An air cylinder must swing a row of gripper pins, and this piece links the two. 80 a year.

The pins sit on a 25 mm shaft, which has an 8 mm cross hole for a 40 mm long spring pin. The cylinder pushes with 483 N over a stroke of 125 mm, and that stroke has to turn the shaft by 95 degrees, evenly to both sides of upright. Its rod ends in a fork with a gap of 12.6 mm and an 8 mm pivot, for which we use a bronze bush of 8 x 12 x 12 mm. A plate lies 125 mm above the shaft's axis, and the next parts on the shaft begin 39 mm to either side of the cross hole. Powder and wash-down cloths; the joint must not rust tight or work loose when the gripper shakes.

Stroke and angle fix the length: 62.5 / sin 47.5 = 85 mm between the centres. Upright, the eye's top is then 96 mm over the shaft, under the plate at 125.

It is a 12 mm plate of stainless 304, laser-cut, with both bores reamed. The thickness leaves 0.6 mm of play in the fork and matches the bush's length.

Upright, the torque peaks at 483 N x 85 mm = 41 N m. The spring pin passes it to the shaft with 41 / 0.025 = 1,640 N at each side. The hub is 44 mm across, so it holds the 40 mm pin over its whole length and gives it 7.5 mm of bearing at each side, at 27 MPa. The weak place is the 2 mm of plate left over and under the 8 mm cross hole, and the low load allows it.

The eye is 22 mm across, with 5 mm of steel round the bush. Straight flanks join it to the hub.

CAD program (build123d, mm):

```python
"""Lever. The shaft's axis is z, with the plate's underside on z = 0; the eye points to -y, which is up when the lever stands upright."""

import math
from collections import namedtuple
from build123d import *

SHAFT_D = 25
LEVER_L = 85
LEVER_T = 12
LEVER_HUB = 44
LEVER_EYE = 22
PIVOT_D = 8
PIVOT_BUSH = 12
LEAD_IN = 0.5
DRILL_POINT = 118
DOWN = (Align.CENTER, Align.CENTER, Align.MAX)
PITCH = {3: 0.5, 4: 0.7, 5: 0.8, 6: 1, 8: 1.25, 10: 1.5, 12: 1.75, 16: 2, 20: 2.5}
CLEAR = {3: 3.4, 4: 4.5, 5: 5.5, 6: 6.6, 8: 9, 10: 11, 12: 13.5, 16: 17.5, 20: 22}
SINK = {5: 10, 6: 11, 8: 15, 10: 18, 12: 20, 16: 26}
CENTRE = [(0, 0)]
Holes = namedtuple("Holes", "kind face spots size depth blind pitch", defaults=(False, None))


def top(z):
    return Plane.XY.offset(z)


def side(origin, normal):
    """An upright face; its y is the piece's z."""
    return Plane(origin, Vector(0, 0, 1).cross(Vector(normal)), normal)


def polar(r, angle):
    return r * math.cos(math.radians(angle)), r * math.sin(math.radians(angle))


def pitch_of(holes):
    return holes.pitch or PITCH[holes.size]


def cut(*patterns):
    """Cuts hole patterns into the piece that is being built."""
    for h in patterns:
        d = CLEAR[h.size] if h.kind in ("clear", "sunk", "cone") else h.size
        with Locations(h.face), Locations(*h.spots):
            Cylinder(d / 2, h.depth, align=DOWN, mode=Mode.SUBTRACT)
            if h.kind == "sunk":
                Cylinder(SINK[h.size] / 2, h.size + 1, align=DOWN, mode=Mode.SUBTRACT)
            if h.kind == "cone":
                Cone(d / 2, 1.12 * h.size, 1.12 * h.size - d / 2, align=DOWN, mode=Mode.SUBTRACT)
            if h.kind == "reamed":
                Cone(d / 2, d / 2 + LEAD_IN, LEAD_IN, align=DOWN, mode=Mode.SUBTRACT)
            if h.kind == "reamed" and h.blind and d <= 12:
                Cylinder(d / 2 - 0.1, h.depth + 0.5, align=DOWN, mode=Mode.SUBTRACT)
                with Locations((0, 0, -h.depth - 0.5)):
                    Cone(0, d / 2 - 0.1, (d / 2 - 0.1) / math.tan(math.radians(DRILL_POINT / 2)), align=DOWN, mode=Mode.SUBTRACT)
            if h.kind == "tapped" and h.blind:
                Cylinder((d - pitch_of(h)) / 2, h.depth + 3 * pitch_of(h), align=DOWN, mode=Mode.SUBTRACT)


LEVER_BORE = Holes("reamed", top(LEVER_T), CENTRE, SHAFT_D, LEVER_T)
LEVER_SEAT = Holes("reamed", top(LEVER_T), [(0, -LEVER_L)], PIVOT_BUSH, LEVER_T)
LEVER_CROSS = Holes("reamed", side((LEVER_HUB / 2, 0, LEVER_T / 2), (1, 0, 0)), CENTRE, PIVOT_D, LEVER_HUB)

hub, eye = LEVER_HUB / 2, LEVER_EYE / 2
lean = math.degrees(math.asin((hub - eye) / LEVER_L))
(x0, y0), (x1, y1) = polar(hub, -lean), polar(eye, -lean)
with BuildPart() as lever:
    with BuildSketch():
        with BuildLine():
            ThreePointArc((x0, y0), (0, hub), (-x0, y0))
            Line((-x0, y0), (-x1, y1 - LEVER_L))
            ThreePointArc((-x1, y1 - LEVER_L), (0, -LEVER_L - eye), (x1, y1 - LEVER_L))
            Line((x1, y1 - LEVER_L), (x0, y0))
        make_face()
    extrude(amount=LEVER_T, dir=(0, 0, 1))
    cut(LEVER_BORE, LEVER_SEAT, LEVER_CROSS)

result = lever.part
```
